- Two of these hang a robot's body from its swivelling bogies; 200 a year.
- Datum: the swivel axis at the deck's top. Heights below are negative.
- Deck from 0 to -8 with a 52 mm hole and four M5 threads evenly spaced on a 68 mm circle; a 2 mm cover sheet lies under it, with a 58.5 mm hole that houses a 52 × 2.5 mm O-ring.
- Pivot: 20 mm journal hanging from above, with a 26 mm shoulder at -9 and a 40 mm flange from +1 to -7.
- Two 20 × 42 × 12 mm ball bearings with a 34 mm spacer between them, the upper against the pivot's shoulder.
- A 40 × 47 × 4 mm lip seal runs on the flange. The bogie above has a groove, 45 to 54 mm across, from +1 to +3.
- A battery slides past: below -22, stay within 31 mm of the axis.
- Load: up to 250 N hanging, and 2.3 kN sideways at the upper bearing when the robot pushes steadily into its end buffer.
- Dust and drips come from above.

Body weight and tipping both enter through these bearings, so their seats belong in one piece. I turn it from a mild steel billet, 56 mm outside with 7 mm of wall round the bearings. That leaves 3 mm beside the battery.

The 78 mm flange screws up under the deck, and a 51.7 mm spigot centres it in the deck's hole. A 1.5 mm lip over the upper bearing carries the hanging load into its outer ring. That ring is pressed; the lower one slides, so the spacers set the distance. Two M4 threads in the bottom face take flanged screws that lap over the lower ring.

With 46 mm between the rows, the 2.3 kN stays below half the bearing's 5 kN static rating.

The spigot runs on to 2 mm above the deck, into the bogie's groove, so water on the deck has to climb a rim before it meets the lip seal seated inside. What runs down between spigot and deck stops at the O-ring, which the flange's flat top squeezes from 2.5 to 2 mm against the deck. Zinc is kept off the seats.

The part in CadQuery (millimetres):

```python
"""Swivel cup. Carries the deck on the swivel's two bearings; the upper one is pressed, the lower slides in under the keepers; its rim holds the lip seal"""

import cadquery as cq

BOTH = (-1, 1)
PITCH = {3: 0.5, 4: 0.7, 5: 0.8, 6: 1, 8: 1.25}  # ISO metric coarse
CLEAR = {3: 3.4, 4: 4.5, 5: 5.5, 6: 6.6, 8: 9}  # ISO 273, medium
BEARINGS = {625: (5, 16, 5), 6000: (10, 26, 8), 6004: (20, 42, 12), 6804: (20, 32, 7), 6900: (10, 22, 6)}
LEAD_IN = 0.5
TIGHT = 0.01  # interference of the bearing ring that is pressed, on a k5 journal or in an M7 seat
EASY = 0.01  # play of the other ring, which slides on a g6 journal or in an H7 seat
KEEPER_OFF = 3.3
SHEET = 2
DECK_T = 8
BASE_GAP = 1
PIVOT_FLANGE_D = 40
PIVOT_FLANGE_T = 8
PIVOT_SEAT_Z = BASE_GAP - PIVOT_FLANGE_T - 2
CUP_D, CUP_SPIGOT, CUP_FLANGE_D, CUP_FLANGE_T, CUP_CIRCLE = 56, 52, 78, 7, 68
CUP_RIM = 2
SWIVEL_SEAL_D = 47
SWIVEL_SEAL_Z = -3.5
CUP_KEEPER_R = BEARINGS[6004][1] / 2 + KEEPER_OFF
SWIVEL_SPACER = 34  # the ball rows stand 46 apart: the peak thrust at a buffer gives 2.3 kN, against a static rating of 5 kN
CUP_BOTTOM = PIVOT_SEAT_Z - 2 * BEARINGS[6004][2] - SWIVEL_SPACER


def tapped(body, points, z, m, depth):
    """Blind threads up from z, the core hole three pitches deeper."""
    holes = cq.Workplane("XY", origin=(0, 0, z)).pushPoints(points)
    thread = holes.circle(m / 2).extrude(depth)
    core = holes.circle(round(m - PITCH[m], 1) / 2).extrude(depth + 3 * PITCH[m])
    return body.cut(thread).cut(core)


def turned(steps, bore=False):
    """Revolves steps (d, from z, to z) with chamfered ends; as a bore, it has lead-ins instead."""
    points = [(d / 2, z) for d, *span in steps for z in span]
    flare = LEAD_IN if bore else -LEAD_IN
    (r0, z0), (r1, z1) = points[0], points[-1]
    first = [(r0 + flare, z0), (r0, z0 + LEAD_IN)]
    last = [(r1, z1 - LEAD_IN), (r1 + flare, z1)]
    return (
        cq.Workplane("XZ")
        .polyline([(0, z0), *first, *points[1:-1], *last, (0, z1)])
        .close()
        .revolve(360, (0, 0, 0), (0, 1, 0))
    )


CUP_TOP = -DECK_T - SHEET

_, seat, w = BEARINGS[6004]
part = turned([
    (CUP_D, CUP_BOTTOM, CUP_TOP - CUP_FLANGE_T),
    (CUP_FLANGE_D, CUP_TOP - CUP_FLANGE_T, CUP_TOP),
    (CUP_SPIGOT - 0.3, CUP_TOP, CUP_RIM),
])
part = part.cut(turned([
    (seat + EASY, CUP_BOTTOM, PIVOT_SEAT_Z - w),
    (seat - TIGHT, PIVOT_SEAT_Z - w, PIVOT_SEAT_Z),
    (36, PIVOT_SEAT_Z, PIVOT_SEAT_Z + 1.5),
    (PIVOT_FLANGE_D + 3, PIVOT_SEAT_Z + 1.5, SWIVEL_SEAL_Z),
    (SWIVEL_SEAL_D - TIGHT, SWIVEL_SEAL_Z, CUP_RIM),
], bore=True))
part = part.cut(
    cq.Workplane("XY", origin=(0, 0, CUP_TOP))
    .polarArray(CUP_CIRCLE / 2, 45, 360, 4)
    .circle(CLEAR[5] / 2)
    .extrude(-CUP_FLANGE_T)
)
part = tapped(part, [(0, j * CUP_KEEPER_R) for j in BOTH], CUP_BOTTOM, 4, 8)

result = part
```
